- Turned by a knob, this part raises and lowers a mower's cutter motor. Datum: its lower seat as z = 0, on the upright axis.
- Seat: a fixed plastic ring, 79 to 85 mm across.
- Motor cup inside: six-start right-hand thread, lead 45 mm, root 72.2 mm, crest 77.2 mm, with gaps of up to 60° in the thread at 0° and at 180°. The cup rises to z = 57 and weighs 12 N with its motor.
- Stops: fixed posts centred at 270°, 20° wide, inner radius 43.1 mm, height 8 mm. Travel is 160° each way from the middle.
- Housing: radius 47 mm, roof at z = 62 with a 20.3 mm hole and an O-ring for a 20 mm shaft.
- Knob: fits a 20 mm end with two flats 16 mm apart, at z = 73 to 80, held by a 3.9 mm tapping screw.
- Damp air, no lubrication. Yearly: 20,000.

It slides on the seat and in the thread without grease, so I choose acetal. A full internal thread would need an unscrewing core. Three teeth, each 54° long, carry 12 N easily, even with one of them in a gap of the thread, and above each tooth the wall is open. The mould can then reach down to the teeth and draw straight out. With the cage's own taper, the ring's bore would narrow upward above each tooth by as much as 0.1 mm, against the draw, so there it opens upward by 0.5°.

What remains is a cage: a closed ring 17 mm high, three legs 58° wide, and a roof. The wall is about 2.5 mm, and 2.3 mm in the ring above the teeth. The teeth have about a quarter of a millimetre of play on each flank, and 0.3 mm at the tip, so dirt and moisture do not jam them.

The cage's bore tapers from 79.7 mm at the seat to 78.1 mm under the roof. That leaves the cup's 77.2 mm crest about half a millimetre on each side at the top of its travel. A bore 1 mm narrower would allow a 3 mm wall, but it would shrink to 77.1 mm under the roof, and the crest would rub on the legs. The teeth stand 3.3 mm proud of the bore.

One lug on the ring, 20° wide and reaching a radius of 46 mm, meets the posts at both ends of travel.

The roof's top lies at z = 61.6, just under the housing. The spindle rises from it to z = 80, where the flats take the knob's torque. It is hollow from below, with a separate post for the screw inside, because a solid 20 mm bar would sink and lose its roundness at the O-ring.

The part in FreeCAD (millimetres):

```python
"""Height sleeve. Its lower seat, z = 0 in the brief, lies at z = 162 here (DRUM_TOP)."""

import math
import FreeCAD as App
import Part
from FreeCAD import Vector

DRAFT = 0.7
LARGE = (3.9, 13, 3.1, 4.4)
LIFT = 20
CUP_R = 36
THREAD_LEAD = 45
THREAD_STARTS = 6
THREAD_H = 2.6
TOOTH_Z = 171
TOOTH_ARC = 54
TOOTH_ANGLES = (90, 210, 330)
KNOB_TURN = 360 * LIFT / THREAD_LEAD
GUIDE_R = CUP_R + THREAD_H + 0.25
DRUM_TOP = 162
SLEEVE_R, SLEEVE_TOP, SPINDLE_D, SPINDLE_AF, SPINDLE_TOP = 42.4, 223.6, 20, 16, 242
ORIGIN = Vector(0, 0, 0)
UP = Vector(0, 0, 1)


def lean(height, draft=DRAFT):
    return abs(height) * math.tan(math.radians(draft))


def polar(radius, angle):
    return radius * math.cos(math.radians(angle)), radius * math.sin(math.radians(angle))


def outline(points, at):
    """A closed wire through (x, y) at the height at."""
    corners = [Vector(x, y, at) for x, y in points]
    return Part.makePolygon(corners + corners[:1])


def section_wire(points):
    """A closed wire through (radius, z) in the XZ plane."""
    corners = [Vector(r, 0, z) for r, z in points]
    return Part.makePolygon(corners + corners[:1])


def grown(points, by):
    """The counterclockwise outline moved outward."""
    out = []
    for before, here, after in zip(points[-1:] + points[:-1], points, points[1:] + points[:1]):
        a = Vector(here[0] - before[0], here[1] - before[1], 0).normalize()
        b = Vector(after[0] - here[0], after[1] - here[1], 0).normalize()
        shift = (a + b).cross(UP) * (by / (1 + a.dot(b)))
        out.append((here[0] + shift.x, here[1] + shift.y))
    return out


def oblong(x0, x1, y0, y1):
    return [(x0, y0), (x1, y0), (x1, y1), (x0, y1)]


def prism(points, start, end, draft):
    """The outline drawn upward; with draft it narrows from start to end."""
    top = grown(points, -lean(end - start, draft))
    return Part.makeLoft([outline(points, start), outline(top, end)], True, True)


def sector(first, last, start, end, draft, reach=70):
    """A wedge about the upright axis, between two angles."""
    return prism([(0, 0), polar(reach, first), polar(reach * 1.2, (first + last) / 2), polar(reach, last)], start, end, draft)


def helical(section, z, first, last):
    """A piece of the height thread between two angles: the section (radius, rise) lies at the height z at angle 0."""
    start, radius = z + THREAD_LEAD * first / 360, CUP_R + THREAD_H / 2
    path = Part.makeHelix(THREAD_LEAD, THREAD_LEAD * (last - first) / 360, radius)
    piece = Part.Wire(path).makePipeShell([section_wire(section)], True, True)
    return piece.rotated(ORIGIN, UP, first).translated(Vector(0, 0, start))


def thread_section(root, tip):
    """A 60 degree ridge with a quarter of a millimetre of play on each flank."""
    def half(r):
        return THREAD_LEAD / THREAD_STARTS / 4 - 0.12 + math.copysign(1, root - tip) * (r - CUP_R - THREAD_H / 2) * math.tan(math.radians(30))
    return [(root, -half(root)), (tip, -half(tip)), (tip, half(tip)), (root, half(root))]


def stop_arc():
    """The angle that the sleeve's lug takes up, and the fixed posts together."""
    return 180 - KNOB_TURN


def sleeve_windows():
    ring_top = TOOTH_Z + 8
    hub = Part.makeCylinder((SPINDLE_D + 12) / 2, SLEEVE_TOP + 1 - ring_top, Vector(0, 0, ring_top))
    return [sector(a - TOOTH_ARC / 2 - 4, a + TOOTH_ARC / 2 + 4, ring_top, SLEEVE_TOP + 1, -DRAFT).cut(hub) for a in TOOTH_ANGLES]


def make_sleeve():
    """A cage with three teeth in its ring, open above them so that it leaves the mould; its spindle carries the knob."""
    roof, r = SLEEVE_TOP - 3, SPINDLE_D / 2
    profile = section_wire([
        (GUIDE_R + 1, DRUM_TOP), (SLEEVE_R, DRUM_TOP), (SLEEVE_R - 0.8, SLEEVE_TOP), (r + 0.08, SLEEVE_TOP),
        (r - 0.12, SPINDLE_TOP - 0.6), (r - 0.7, SPINDLE_TOP), (0, SPINDLE_TOP), (0, SPINDLE_TOP - 13), (3.6, SPINDLE_TOP - 13),
        (3.8, SPINDLE_TOP - 2.6), (5.6, SPINDLE_TOP - 2.6), (5.8, SPINDLE_TOP - 10), (7, SPINDLE_TOP - 12), (7.2, roof), (GUIDE_R + 0.2, roof)])
    sleeve = Part.Face(profile).revolve(ORIGIN, UP, 360)
    rim = [e for e in sleeve.Edges if abs(e.CenterOfMass.z - SLEEVE_TOP) < 0.01 and e.Length > 2 * math.pi * GUIDE_R]
    sleeve = sleeve.makeFillet(2, rim)
    sleeve = sleeve.cut(sleeve_windows())

    # above each tooth the mould's upper half shapes the bore, which opens upward there; the cut starts inside the tooth's root
    relief = helical([(GUIDE_R + 1, 2.5), (GUIDE_R, 2.5), (GUIDE_R, 13), (GUIDE_R + 1 + lean(10.5, 0.5), 13)], TOOTH_Z, -TOOTH_ARC / 2 - 4, TOOTH_ARC / 2 + 4)
    relief = relief.common(sector(-TOOTH_ARC / 2 - 1, TOOTH_ARC / 2 + 1, TOOTH_Z - 3, TOOTH_Z + 9, -5))
    sleeve = sleeve.cut([relief.rotated(ORIGIN, UP, a) for a in TOOTH_ANGLES])

    tooth = helical(thread_section(GUIDE_R + 1.4, CUP_R + 0.4), TOOTH_Z, -TOOTH_ARC / 2, TOOTH_ARC / 2)
    sleeve = sleeve.fuse([tooth.rotated(ORIGIN, UP, a) for a in TOOTH_ANGLES])

    seat = Vector(0, 0, DRUM_TOP + 0.5)
    lug = Part.makeCylinder(SLEEVE_R + 3.6, 2.8, seat, UP, stop_arc())
    lug = lug.cut(Part.makeCylinder(SLEEVE_R - 1, 2.8, seat))
    sleeve = sleeve.fuse(lug.rotated(ORIGIN, UP, 90 - stop_arc() / 2))

    flat = prism(oblong(-12, 12, SPINDLE_AF / 2, 12), SPINDLE_TOP - 7, SPINDLE_TOP, -DRAFT)
    hole_r = (LARGE[2] + 0.1) / 2
    hole = Part.makeCone(hole_r, hole_r - lean(11, 0.6), 11, Vector(0, 0, SPINDLE_TOP), Vector(0, 0, -1))
    sleeve = sleeve.cut([flat, flat.mirror(ORIGIN, Vector(0, 1, 0)), hole])
    return sleeve.removeSplitter()


result = make_sleeve()
Part.show(result)
```
